A driverless truck needs a carrier for its rear safety bumper that also keeps feet away from the drive wheel. It must come off quickly when the wheel is changed. Indoors; 200 a year.

Datum: x from the truck's middle, y rearward from the mast's front, z from the floor.

- Mounting blocks: outer faces at x ±438, back to y 380, each with M10 threads at y 318, z 52 and 98. The frame is welded, so allow for its tolerance.
- Bumper: 80 high, centred on z 75, wrapping both rear corners. M6 screws from inside at x ±120 and ±300, and at y 400 on each flank. Its cable enters at x 210.
- The drive unit sweeps a 145 mm radius about x 0, y 340.
- Scanners at x ±404, y 432 reach down to z 122 and look out at z 145.
- A cover ends above at z 213.

Fully pressed in, the bumper pushes with 750 N, at worst in the middle of the rear.

This is a U of 8 mm S355 plate, laser-cut flat with all its holes and then rolled at both corners to 74 mm inside radius. One strip without joints gives the bumper a continuous seat.

Its rear inside face is at y 489, 4 mm clear of the turning drive unit. It stands from z 30 to 115, level with the bumper's top and under the scanners. Only in the middle does an apron rise to z 211, where it closes the view to the wheel below the cover; it narrows from x ±170 to ±150.

With the 880 mm rear span taken as clamped at the corners, 750 N gives 82,500 Nmm there. An 85 x 8 section has 907 mm3, so 91 MPa. At 4 mm it would be 364 MPa, over the yield point.

Strong enough at 162 MPa, a 6 mm plate is still too limp. The same load bends its rear in by 8.3 mm, and by nearly 6 mm with the apron's help, so it would touch the drive unit when that is turned crosswise. The 8 mm plate bends 3.5 mm at most and stays clear. Its outer faces, at x ±448 and y 497, set the bumper 2 mm further out than 6 mm plate would; the bumper's designer is asked to make the rail to fit them, with 82 mm inside radius at the corners.

The flanks are set at x ±440, which leaves 2 mm for washers on each block, and the four M10 holes are 12 mm wide. Both take up the welded frame's error. A 20 mm hole passes the bumper's cable.

CAD program (CadQuery, mm):

```python
"""Skirt. Carries the bumper and guards the drive wheel, and is screwed on so that the wheel can be changed; the scanners look out over its low ends.

x and y are the truck's; z = 0 is the skirt's lower edge, 30 above the floor.
"""

import cadquery as cq

CLEAR = {3: 3.4, 4: 4.5, 5: 5.5, 6: 6.6, 8: 9, 10: 11, 12: 13.5}
SKIRT_T = 8  # at 6 the bumper's push would bend the rear against the drive unit
BODY_X = 398
DECK_T = 12
FOOT_PLATE_Z = 200
SKIRT_Z, SKIRT_APRON, SKIRT_Y, SKIRT_BACK, SKIRT_R = (30, 115), 150, 300, 489, 74
SKIRT_BLOCK_T, SKIRT_PACKING, SKIRT_SCREW_Y, SKIRT_SCREW_PITCH = 40, 2, 318, 46
SKIRT_X = BODY_X + SKIRT_BLOCK_T + SKIRT_PACKING
BUMPER_Z = 75
BUMPER_SCREW_X = (-300, -120, 120, 300)
BUMPER_SCREW_Y = 400
COVER_Z = FOOT_PLATE_Z + DECK_T + 1
SMALL_WAY_D = 20
SKIRT_WAY_X = 210


def about(size, middle=0):
    return middle - size / 2, middle + size / 2


SKIRT_SCREW_Z = about(SKIRT_SCREW_PITCH, BUMPER_Z)
height, middle = SKIRT_Z[1] - SKIRT_Z[0], BUMPER_Z - SKIRT_Z[0]


def rear_block(x, y, radius):
    """A block from the skirt's front ends to y, with rounded rear corners."""
    return (
        cq.Workplane("XY", origin=(0, SKIRT_Y, 0))
        .box(2 * x, y - SKIRT_Y, height, centered=(True, False, False))
        .edges("|Z and >Y")
        .fillet(radius)
    )


side = cq.Workplane("YZ")
back = cq.Workplane("XZ", origin=(0, SKIRT_BACK, 0))

wrap = rear_block(SKIRT_X + SKIRT_T, SKIRT_BACK + SKIRT_T, SKIRT_R + SKIRT_T).cut(
    rear_block(SKIRT_X, SKIRT_BACK, SKIRT_R)
)

apron_top = COVER_Z - SKIRT_Z[0] - 2
apron = (
    cq.Workplane("XZ", origin=(0, SKIRT_BACK, 0))
    .polyline([
        (SKIRT_APRON + 20, height),
        (SKIRT_APRON, apron_top),
        (-SKIRT_APRON, apron_top),
        (-SKIRT_APRON - 20, height),
    ])
    .close()
    .extrude(-SKIRT_T)
    .edges("|Y and >Z")
    .fillet(10)
)

skirt = (
    wrap.union(apron)
    .copyWorkplane(side)
    .pushPoints([(SKIRT_SCREW_Y, z - SKIRT_Z[0]) for z in SKIRT_SCREW_Z])
    .circle((CLEAR[10] + 1) / 2)
    .extrude(2 * BODY_X, both=True, combine="cut")
    .copyWorkplane(side)
    .pushPoints([(BUMPER_SCREW_Y, middle)])
    .circle(CLEAR[6] / 2)
    .extrude(2 * BODY_X, both=True, combine="cut")
    .copyWorkplane(back)
    .pushPoints([(x, middle) for x in BUMPER_SCREW_X])
    .circle(CLEAR[6] / 2)
    .extrude(100, both=True, combine="cut")
    .copyWorkplane(back)
    .pushPoints([(SKIRT_WAY_X, middle)])
    .circle(SMALL_WAY_D / 2)
    .extrude(100, both=True, combine="cut")
)

result = skirt
```
